Design the removable end wall of an inspection cart's switch cabinet, 25 a year, which also carries the cabinet's fan and its emergency stop button. It closes a steel frame 580 mm wide and 800 mm high with 4 mm corner radii, which offers four M6 nuts 20 mm in from the sides and 95 mm from top and bottom. From the lower left corner, seen from outside, a 1.2 kg clip-in filter fan is centred 293 mm across and 455 mm up, with a 223.6 mm square body and catches made for a 2 mm wall, and the stop button, for a 22.3 mm hole, sits 293 mm across and 720 mm up; people strike that button by hand, indoors.

The fan's catches settle the thickness: 2 mm sheet. DC01 is cheap, cuts cleanly and takes powder coat.

The panel stays flat, without folded edges, because the frame behind supports it all round. It can therefore be laser-cut in one pass and needs no bending. Its outline and 4 mm corners match the frame, so that no edge stands out.

Four 6.6 mm holes give the M6 screws 0.6 mm of play, enough to meet nuts in a welded frame. The fan's opening is 224 mm square. The stop button sits on the same vertical line, 80 mm below the top edge, where the supported rim is near and a blow bends the sheet less than it would in the middle.

The part in build123d (millimetres):

```python
"""Cabinet near panel: the end wall with the fan and the stop button.
Seen from outside, x runs to the right and z up; the lower left corner lies at x = -515, z = 400, and the outer face on y = 0.
The branches for other panels are not run."""

from types import SimpleNamespace as Sizes
from build123d import *

CLEARANCE = {2: 2.4, 3: 3.4, 4: 4.5, 5: 5.5, 6: 6.6, 8: 9, 10: 11}
STEM = Sizes(hole=20.2, r=9.5)  # not used in this panel
CABINET = Sizes(x0=-515, x1=65, y0=-590, y1=210, z0=400, z1=1200, front=3)
SHEET_T = 2
PANEL_SCREW_IN = (20, 95)
FAN = Sizes(x=-222, z=855, side=255, cut_out=224, louvres=13)
OUTLET = (243, 560)
CHARGE_SOCKET = (-300, 620)
STOP = Sizes(x=-222, z=1120, hole=22.3)
RELEASE_KEYPAD = Sizes(x=280, z=1100, wide=112, high=64, keys=(4, 2), wall=SHEET_T, stem=20)  # not used in this panel
ROOF_HOLE = (-20, 20, 30)
TRACKER_HOLE = (-80, 1050)
ARM_GLAND = (160, 900)
DOWN = (Align.CENTER, Align.CENTER, Align.MAX)


def drill(places, d, depth, above=0):
    """Holes that go down from each place."""
    with Locations(*[place * Pos(0, 0, above) for place in places]):
        Cylinder(d / 2, depth + above, align=DOWN, mode=Mode.SUBTRACT)


def block(x0, x1, y0, y1, z0, z1, mode=Mode.ADD):
    with Locations((x0, y0, z0)):
        Box(x1 - x0, y1 - y0, z1 - z0, align=Align.MIN, mode=mode)


def facing(x, y, z, way):
    """A place whose z looks along +x, -x, +y or -y."""
    return Pos(x, y, z) * {"+x": Rot(0, 90, 0), "-x": Rot(0, -90, 0), "+y": Rot(-90, 0, 0), "-y": Rot(90, 0, 0)}[way]


def panel_bolts(c, y, way):
    across, up = PANEL_SCREW_IN
    return [facing(x, y, z, way) for x in (c.x0 + across, c.x1 - across) for z in (c.z0 + up, c.z1 - up)]


c = CABINET
near = True

with BuildPart() as panel:
    block(c.x0, c.x1, 0, SHEET_T, c.z0, c.z1)
    fillet(panel.edges().filter_by(Axis.Y), 2 * SHEET_T)
    drill(panel_bolts(c, 0, "-y"), CLEARANCE[6], SHEET_T)
    if c is CABINET and near:
        with Locations((FAN.x, 0, FAN.z)):
            Box(FAN.cut_out, 10, FAN.cut_out, mode=Mode.SUBTRACT)
        drill([facing(STOP.x, 0, STOP.z, "-y")], STOP.hole, SHEET_T)
    elif c is CABINET:
        drill([facing(TRACKER_HOLE[0], 0, TRACKER_HOLE[1], "-y")], ROOF_HOLE[2], SHEET_T)
        drill([facing(CHARGE_SOCKET[0], 0, CHARGE_SOCKET[1], "-y")], STOP.hole, SHEET_T)
    elif near:
        drill([facing(ARM_GLAND[0], 0, ARM_GLAND[1], "-y")], 32.3, SHEET_T)
    else:
        with Locations((OUTLET[0], 0, OUTLET[1])):
            Box(FAN.cut_out, 10, FAN.cut_out, mode=Mode.SUBTRACT)
        drill([facing(RELEASE_KEYPAD.x, 0, RELEASE_KEYPAD.z, "-y")], STEM.hole, SHEET_T)

result = panel.part
```
